Behind the grille of a freezer, something must part the air that has passed the evaporator from the air about to be blown out, and carry the fan.

Datum: the fan's axis, on the partition's front face. The fan is 120 mm square with a 115 mm throat and 4.3 mm holes at 105 mm pitch. It sits on the rear.

The grille is a box around the partition. Its inner faces are 338 mm to each side, 63.3 mm above and 60.5 mm in front. Four hollow posts with 4.8 mm holes end on the front face, 290 mm to each side, 33 mm above and 115 mm below. Return air enters lower than 157 mm below the axis and must not mix with the blown air. Foam strip can seal edge gaps up to 4 mm.

The coil's fins start 2 mm behind the front face, lie 62 to 192 mm below the axis and reach 255 mm to each side. A defrost heater at 350 °C lies 202 mm below and 32 mm behind. A lead needs a 20 mm grommet hole 312 mm left, 22 mm below. Wet, −25 °C. 100,000 a year.

The heater decides the material: its axis passes about 55 mm from the lower edge, where a plastic partition could soften. I blank and fold 1 mm galvanised steel, which also resists the damp and fits the 2 mm in front of the fins.

It is one L-shaped sheet, 670 mm wide. The upright leg is 219.5 mm high and stops 0.8 mm under the grille's roof. The lower leg runs 60 mm forward at 157 mm below the axis and forms the floor between return air and blown air. Its edge stops 1.5 mm short of the grille, and the sides 2 to 3 mm short, for the foam strip to close. The fold also stiffens the long lower edge.

The air hole is 116 mm, just over the fan's throat. Four 4.5 mm holes take the fan's screws. At the posts there are 3.2 mm pilot holes, so tapping screws bite straight into the sheet and no nuts are needed.

CAD program (CadQuery, mm):

```python
"""Fan shroud. The datum, the fan's axis on the front face, is at (0, 565, 557); y runs to the rear and z up."""

import cadquery as cq

BEND = 1  # inside bend radius
BASE_T = 1
GRILLE_Y = 502
SHROUD_Y = 565
SHROUD_Z = 400
FAN_Z = 557
PILOT = 3.2
GROMMET_HOLE = 20
BOTH = (-1, 1)

SHROUD_SCREWS = [(s * 290, z) for s in BOTH for z in (442, 590)]
SHROUD_PORT = (-312, 535)
FAN_SCREWS = [(i * 52.5, FAN_Z + k * 52.5) for i in BOTH for k in BOTH]

back = SHROUD_Y + BASE_T
bend_y = SHROUD_Y - BEND
bend_z = SHROUD_Z + BASE_T + BEND

part = (
    cq.Workplane("YZ", origin=(-335, 0, 0))
    .moveTo(GRILLE_Y + 4, SHROUD_Z)
    .lineTo(bend_y, SHROUD_Z)
    .tangentArcPoint((back, bend_z), relative=False)
    .lineTo(back, 619.5)
    .lineTo(SHROUD_Y, 619.5)
    .lineTo(SHROUD_Y, bend_z)
    .tangentArcPoint((bend_y, SHROUD_Z + BASE_T), relative=False)
    .lineTo(GRILLE_Y + 4, SHROUD_Z + BASE_T)
    .close()
    .extrude(670)
)

part = (
    part.copyWorkplane(cq.Workplane("XZ", origin=(0, SHROUD_Y, 0)))
    .pushPoints([(0, FAN_Z)])
    .circle(116 / 2)
    .cutBlind(-BASE_T)
    .pushPoints(SHROUD_SCREWS)
    .circle(PILOT / 2)
    .cutBlind(-BASE_T)
    .pushPoints(FAN_SCREWS)
    .circle(4.5 / 2)
    .cutBlind(-BASE_T)
    .pushPoints([SHROUD_PORT])
    .circle(GROMMET_HOLE / 2)
    .cutBlind(-BASE_T)
)

result = part
```
